- Job: keep coolant and dust off a motor's encoder and carry its cable receptacle.
- Datum: the cover's joint face, on the axis; depths run rearward.
- It centres on a bracket's lip, 119.9 mm across, which enters 2.2 deep. A flat gasket 0.8 thick when squeezed lies in the joint. The bracket is a 127 mm round with four arms 78.4 wide, 129 across their flat ends, plus a strip 42 wide that rises to 67.7 on top.
- Four M4 x 30 socket screws on radius 66, at 61, 151, 241 and 331° (anticlockwise from the right, seen from the rear), must reach 7.5 into the bracket.
- Inside: leads out to radius 57 at depth 18; a board with its plug, leads and lamp within radius 46, up to depth 36.7.
- Receptacle on top, centred at depth 18.2: rear shell 26.5 across, 38 mm square flange on a gasket, four M3 x 8 screws on a 29.4 square. The flange is 3 thick, its gasket 0.8 when squeezed.
- Depth available: 70 mm. 6,000 a year.

A closed shell with one side opening, 6,000 times a year, is a die casting: A380, walls about 3 mm, 1° of draft outside. A slide in the die forms the 27.5 mm receptacle hole.

A flat roof at 37.2 leaves 34.2 inside, too little for a board whose parts reach 36.7. Raising all of it would add metal where nothing needs the room, so only a boss 104 across rises to 43.2.

The screws stand in corner ears. Their heads sit in recesses at depth 21.7, so that M4 x 30 gets its 7.5 mm of thread. The ears without screws are cored out.

On top, a pad is milled flat at 68 above the axis, because a drafted face would tilt the receptacle. The wall there is at least 5 mm, and the M3 x 8 screws find 4.2 mm of thread in it. Their holes go right through, so the screws go in with thread lock, which keeps coolant out of the threads. The rim is turned to 120 to fit the bracket's lip.

CAD program (build123d, mm):

```python
"""Encoder cover."""

from math import cos, radians, sin, tan
from build123d import *

THREADS = {2: (0.4, 1.6, 2.4), 2.5: (0.45, 2.05, 2.9), 3: (0.5, 2.5, 3.4), 4: (0.7, 3.3, 4.5), 6: (1, 5, 6.6)}
STOCK = 0.6  # on the machined faces of die castings
DRAFT = 1.5
CORE_DRAFT = 3
GASKET_FIT = 0.8
FLANGE = 130
BOLT_R = 66
FRAME_AT, FRAME_L = 14, 193
HALF = 64.5
RIB_PITCH, RIB_W, RIBS = 7.6, 2.4, 11
ARM = RIB_PITCH * (RIBS - 1) / 2 + RIB_W / 2
REAR_AT, REAR_T, CASTING_R = FRAME_AT + FRAME_L, 11, 63.5
REAR_END = REAR_AT + REAR_T
LIP_SEAT_D = 120
LIP_L = 3
STRIP_W = 42
PAD_TOP = 68
COVER_AT, EAR_END, COVER_END, EAR_FROM, COVER_DRAFT = REAR_END + GASKET_FIT, 251, 256, 25.5, 1
CAP_D, CAP_END, COVER_WALL, BAY_W, PAD_BAY_W, PAD_WALL = 104, 262, 3, 48, 37, 5
COVER_SCREW_ANGLE = 61
COVER_SCREW_AT = 240.5
COVER_SINK_D = 7.6
SIGNAL = dict(thread=31.75, flange=38, holes=29.4, rear=26.5, pin=1.6)  # shell 20, 1 1/4-18 UNEF
SIGNAL_AT = 237
COVER_HOLE = 27.5
UP = (Align.CENTER, Align.CENTER, Align.MIN)
DOWN = (Align.CENTER, Align.CENTER, Align.MAX)


def polar(r, angle):
    return r * cos(radians(angle)), r * sin(radians(angle))


def lean(length, angle):
    return length * tan(radians(angle))


def around(r, angles, z=0):
    """Places on a circle, each with its x pointing outward."""
    return [Location((*polar(r, a), z), (0, 0, a)) for a in angles]


def quarters(first):
    return [first + 90 * k for k in range(4)]


def square(side):
    return [(x * side / 2, y * side / 2) for x, y in ((1, 1), (-1, 1), (-1, -1), (1, -1))]


def polygon(points, plane=Plane.XY):
    """A closed sketch through (u, v) or (u, v, corner radius)."""
    with BuildSketch(plane) as sketch:
        with BuildLine():
            Polyline([p[:2] for p in points], close=True)
        make_face()
        for u, v, radius in (p for p in points if len(p) == 3):
            fillet(sketch.vertices().sort_by_distance((u, v, 0))[0], radius)
    return sketch.sketch


def section(points):
    """Half of a round piece, through (radius, z)."""
    return polygon(points, Plane.XZ)


def body_outline(z, top=HALF):
    """The castings' outline: a barrel with four arms, and the receptacle's strip up to top."""
    with BuildSketch(Plane.XY.offset(z)) as sketch:
        Circle(CASTING_R)
        Rectangle(2 * HALF, 2 * ARM)
        Rectangle(2 * ARM, 2 * HALF)
        if top > HALF:
            Rectangle(STRIP_W, top, align=(Align.CENTER, Align.MIN))
        fillet(sketch.vertices(), 1.2)
    return sketch.sketch


COVER_SCREW_ANGLES = quarters(COVER_SCREW_ANGLE)


def on_top(x, station, height):
    """A place on top of the motor with its z pointing up, in the coordinates of the axis."""
    return Location((x, height, station), (-90, 0, 0))


COVER_L, EAR_L, CAP_L = COVER_END - COVER_AT, EAR_END - COVER_AT, CAP_END - COVER_AT
SIGNAL_Z, COVER_SINK_Z = SIGNAL_AT - COVER_AT, COVER_SCREW_AT - COVER_AT
LIP_SEAT_CONTOUR = [(LIP_SEAT_D / 2 + 0.3, 0), (LIP_SEAT_D / 2, 0.3), (LIP_SEAT_D / 2, LIP_L)]


def cover_port():
    """The hole under the encoder receptacle, which a slide of the die forms."""
    with BuildPart() as port:
        with Locations(on_top(0, SIGNAL_Z, PAD_TOP + STOCK)):
            Cone(COVER_HOLE / 2 - 0.7, COVER_HOLE / 2, 14, align=DOWN)
    return port.part


def cover_casting():
    cap, clear, ceiling = CAP_D / 2, THREADS[4][2] / 2, COVER_L - COVER_WALL
    with BuildPart() as room:  # round between the ears, and flat behind the four sides
        with BuildSketch(Plane.XY.offset(-STOCK)) as floor:
            Circle(LIP_SEAT_D / 2 - STOCK / 2)
            Rectangle(2 * (HALF - COVER_WALL), BAY_W)
            Rectangle(BAY_W, 2 * (HALF - COVER_WALL))
            Rectangle(PAD_BAY_W, PAD_TOP - PAD_WALL, align=(Align.CENTER, Align.MIN))
            fillet(floor.vertices().filter_by(lambda v: abs(v.X) > PAD_BAY_W / 2 + 1), 2)
        extrude(amount=ceiling + STOCK, taper=DRAFT + 0.2)
        fillet(room.edges().group_by(Axis.Z)[-1], 0.8)
        revolve(section([(0, ceiling), (cap - 2.3, ceiling), (cap - 4.3, CAP_L - COVER_WALL, 1.5), (0, CAP_L - COVER_WALL)]), Axis.Z)
    with BuildPart() as casting:
        extrude(body_outline(-STOCK, PAD_TOP + STOCK + lean(COVER_L, COVER_DRAFT)), COVER_L + STOCK, taper=COVER_DRAFT)
        with BuildSketch(Plane.XY.offset(EAR_L)):
            Rectangle(2 * FLANGE, 2 * FLANGE)
            Circle(CASTING_R - 1, mode=Mode.SUBTRACT)
            Rectangle(2 * FLANGE, 2 * EAR_FROM, mode=Mode.SUBTRACT)
            Rectangle(2 * EAR_FROM, 2 * FLANGE, mode=Mode.SUBTRACT)
        extrude(amount=COVER_L - EAR_L + 1, taper=-CORE_DRAFT, mode=Mode.SUBTRACT)
        revolve(section([(0, COVER_L), (cap, COVER_L), (cap - 2, CAP_L, 2), (0, CAP_L)]), Axis.Z)
        add(room.part, mode=Mode.SUBTRACT)
        add(cover_port(), mode=Mode.SUBTRACT)
        with Locations(around(BOLT_R, COVER_SCREW_ANGLES, COVER_SINK_Z)):
            Cone(COVER_SINK_D / 2, COVER_SINK_D / 2 + 0.7, COVER_L - COVER_SINK_Z, align=UP, mode=Mode.SUBTRACT)
            Cone(clear + 0.7, clear, COVER_SINK_Z + STOCK, align=DOWN, mode=Mode.SUBTRACT)
        with Locations(around(BOLT_R, [90 - a for a in COVER_SCREW_ANGLES], -STOCK)):  # the idle ears are cored out
            Cone(3.2, 2.2, EAR_L - COVER_WALL, align=UP, mode=Mode.SUBTRACT)
    return casting.part


with BuildPart() as cover:
    add(cover_casting())
    revolve(section([(0, -1), (FLANGE, -1), (FLANGE, 0), *LIP_SEAT_CONTOUR, (0, LIP_L)]), Axis.Z, mode=Mode.SUBTRACT)
    with Locations(on_top(0, SIGNAL_Z, PAD_TOP)):
        Box(FLANGE, FLANGE, 3, align=UP, mode=Mode.SUBTRACT)
        with Locations(square(SIGNAL["holes"])):
            Hole(3 / 2, PAD_WALL + 3)  # M3

result = cover.part
```
